This is the lower half of a two-blade folding propeller hub that turns at up to 3,800 rpm, where each blade pulls outward with 1.3 kN. It sits on a motor face of 31 mm with a centring spigot of 17 mm, 2.5 high, and four M3 threads on a 23 mm circle; beyond that face the motor's top lies only 0.5 mm lower. Each blade turns on an upright sleeve 30.5 mm from the axis, whose lower end is a spigot of 6 mm, 1.5 long, and an M4 screw through the sleeve reaches 6.4 mm below this part's upper face; a cap above takes the other half of the pull. It flies in rain, and 80 are needed a year.

The screw and the motor set the thickness. The M4 screw reaches 6.4 mm down and must not come out below, where the motor is 0.5 mm away, so the base is 7 mm thick.

Each sleeve stands in a 6 mm seat, 1.7 mm deep, which takes the blade's pull on its wall instead of on the screw. Below it 4.7 mm of thread is engaged; that calls for a strong alloy, 7075.

The narrowest section lies across the 17 mm centre bore: (30 - 17) x 7 = 91 mm². Even the whole 1.3 kN gives only 14 MPa there. The outline can therefore taper from 30 mm in the middle to rounded ends of 20 mm, 81 mm over all, which saves mass.

It is milled from flat bar. Bore, seats and holes are cut in one set-up, so that both blades stand at the same radius and the propeller balances.

The part in CadQuery (millimetres):

```python
"""Hub base."""

import math
import cadquery as cq


def polar(radius, angle):
    return radius * math.cos(math.radians(angle)), radius * math.sin(math.radians(angle))


def both_sides(*places):
    return [(side * x, y) for side in (1, -1) for x, y in places]


M3_CLEAR = 3.4
SPIGOT_D = 17
HUB_BOLTS = [polar(11.5, a) for a in range(45, 360, 90)]
BLADE_AT = 30.5
HUB_WAIST = 14
HUB_W = 30
HUB_END_R = 10
HUB_BASE_T = 7
PIVOT_END_D = 6
PIVOT_END_L = 1.5

PIVOTS = both_sides((BLADE_AT, 0))
PIVOT_SEAT = PIVOT_END_L + 0.2


def hub_outline():
    """Two middle and two end arcs, joined by their tangents."""
    lean = math.degrees(math.acos((HUB_W / 2 - HUB_END_R) / (BLADE_AT - HUB_WAIST)))
    (ax, ay), (bx, by) = polar(HUB_W / 2, lean), polar(HUB_END_R, lean)
    mx, my = polar(HUB_W / 2, (90 + lean) / 2)
    return (
        cq.Workplane("XY")
        .moveTo(0, HUB_W / 2)
        .lineTo(HUB_WAIST, HUB_W / 2)
        .threePointArc((HUB_WAIST + mx, my), (HUB_WAIST + ax, ay))
        .lineTo(BLADE_AT + bx, by)
        .threePointArc((BLADE_AT + HUB_END_R, 0), (BLADE_AT + bx, -by))
        .lineTo(HUB_WAIST + ax, -ay)
        .threePointArc((HUB_WAIST + mx, -my), (HUB_WAIST, -HUB_W / 2))
        .lineTo(0, -HUB_W / 2)
        .mirrorY()
    )


result = (
    hub_outline()
    .extrude(HUB_BASE_T)
    .faces(">Z").workplane(origin=(0, 0, HUB_BASE_T))
    .hole(SPIGOT_D)
    .faces(">Z").workplane(origin=(0, 0, HUB_BASE_T))
    .pushPoints(HUB_BOLTS)
    .hole(M3_CLEAR)
    .faces(">Z").workplane(origin=(0, 0, HUB_BASE_T))
    .pushPoints(PIVOTS)
    .cboreHole(4, PIVOT_END_D, PIVOT_SEAT)
)
```
